This is the lower deck of a small racing quadcopter: it lies on the four arms and carries the electronics. Positions are from the craft's centre, x forward, y left, in mm.

- Eight pillars stand on it, held by M3 screws from below, at (±80, ±13) and (±32, ±13.5).
- M3 screws come up through the arms at (±23, ±14) and (±6.5, ±15), and for the boards at (±15.25, ±15.25). All twelve screw into bought press nuts on the top face: 4.2 mm hole, 5.6 mm head, 1.5 mm shank. The boards' four run on up through theirs.
- A video transmitter sits on top, with M2 screws from below at x = -68.25 and -42.75, y = ±12.75.
- Full thrust pulls a nut down with up to 110 N.
- It flies outdoors beside live battery leads. Mass counts.
- 500 a year.

The part is a flat pattern of holes, so I rout it from 2.5 mm phenolic laminate. It needs no tooling at 500 a year and doesn't conduct if a lead chafes. The thickness takes the nuts' 1.5 mm shanks with 1 mm to spare. Under a nut's head, thrust alone gives 110 N / 10.8 mm² = 10 MPa. Tightening gives more: at 0.5 N m an M3 screw pulls with about 500 N mm / (0.2 x 3 mm) = 830 N. Together that is 940 N / 10.8 mm² = 87 MPa, which the laminate bears: flatwise it takes some 200 MPa.

The end pillars set the outline: 3.5 mm corners concentric with their holes leave 1.9 mm of material and make the body 167 x 33 mm. That width is too narrow in the middle, where a 4.2 mm hole at y = 15 would break through an edge at 16.5. The sides therefore swell to about 43 mm across, which leaves at least 2.5 mm beside every nut hole.

The top edge has a 0.3 mm chamfer. There are also a 14 mm centre hole and two 12 x 2 mm tie slots ahead of the boards.

The part in build123d (millimetres):

```python
"""Main plate."""

from build123d import *

M3_CLEAR = 3.2
M2_CLEAR = 2.2
PRESS_NUT_HOLE = 4.2
DECK_T = 2.5
END_POST, MID_POST = (80, 13), (32, 13.5)
STACK = 30.5  # standard 30.5 x 30.5 stack
ARM_BOLTS = [(23, 14), (6.5, 15)]
PLATE_CHAMFER = 0.3
BODY_HALF_L, BODY_HALF_W, CORNER_R = 83.5, 16.5, 3.5
DECK_WAIST, DECK_LOBE, DECK_FLARE = (0, 16.5, 5), (9, 22, 6), (35, BODY_HALF_W, 30)
CENTRE_HOLE = 14
TIE_SLOT_AT, TIE_SLOT = (50, 7), (12, 2)
VTX_X = -55.5
VTX_HOLES = 25.5
CORNERS = [(-1, -1), (1, -1), (1, 1), (-1, 1)]  # rear right, front right, front left, rear left


def four(x, y):
    return [(sx * x, sy * y) for sx, sy in CORNERS]


def outline(corners):
    """A face through corners (x, y, radius)."""
    face = Face(Wire.make_polygon([c[:2] for c in corners]))
    for x, y, r in corners:
        if r:
            face = face.fillet_2d(r, [face.vertices().sort_by_distance((x, y, 0))[0]])
    return face if face.normal_at().Z > 0 else -face


def both_sides(side):
    """The corners of the left side, followed by their twins on the right."""
    return side + [(x, -y, r) for x, y, r in reversed(side) if y]


def both_ends(quarter):
    """The corners of the front left quarter from the waist forward, with their twins behind."""
    return [(-x, y, r) for x, y, r in reversed(quarter) if x] + quarter


def top_rim(part):
    return part.faces().sort_by(Axis.Z)[-1].outer_wire().edges()


POSTS = four(*END_POST) + four(*MID_POST)
STACK_HOLES = four(STACK / 2, STACK / 2)
BOLT_HOLES = [p for bolt in ARM_BOLTS for p in four(*bolt)]
VTX_SCREWS = [(VTX_X + x, y) for x, y in four(VTX_HOLES / 2, VTX_HOLES / 2)]

with BuildPart() as plate:
    extrude(outline(both_sides(both_ends([DECK_WAIST, DECK_LOBE, DECK_FLARE, (BODY_HALF_L, BODY_HALF_W, CORNER_R)]))), DECK_T)
    chamfer(top_rim(plate), PLATE_CHAMFER)
    with BuildSketch():
        with Locations(*[(TIE_SLOT_AT[0], way * TIE_SLOT_AT[1]) for way in (1, -1)]):
            SlotOverall(*TIE_SLOT)
    extrude(amount=DECK_T, mode=Mode.SUBTRACT)
    with Locations(*POSTS):
        Hole(M3_CLEAR / 2)
    with Locations(*STACK_HOLES, *BOLT_HOLES):
        Hole(PRESS_NUT_HOLE / 2)
    with Locations(*VTX_SCREWS):
        Hole(M2_CLEAR / 2)
    Hole(CENTRE_HOLE / 2)

result = plate.part
```
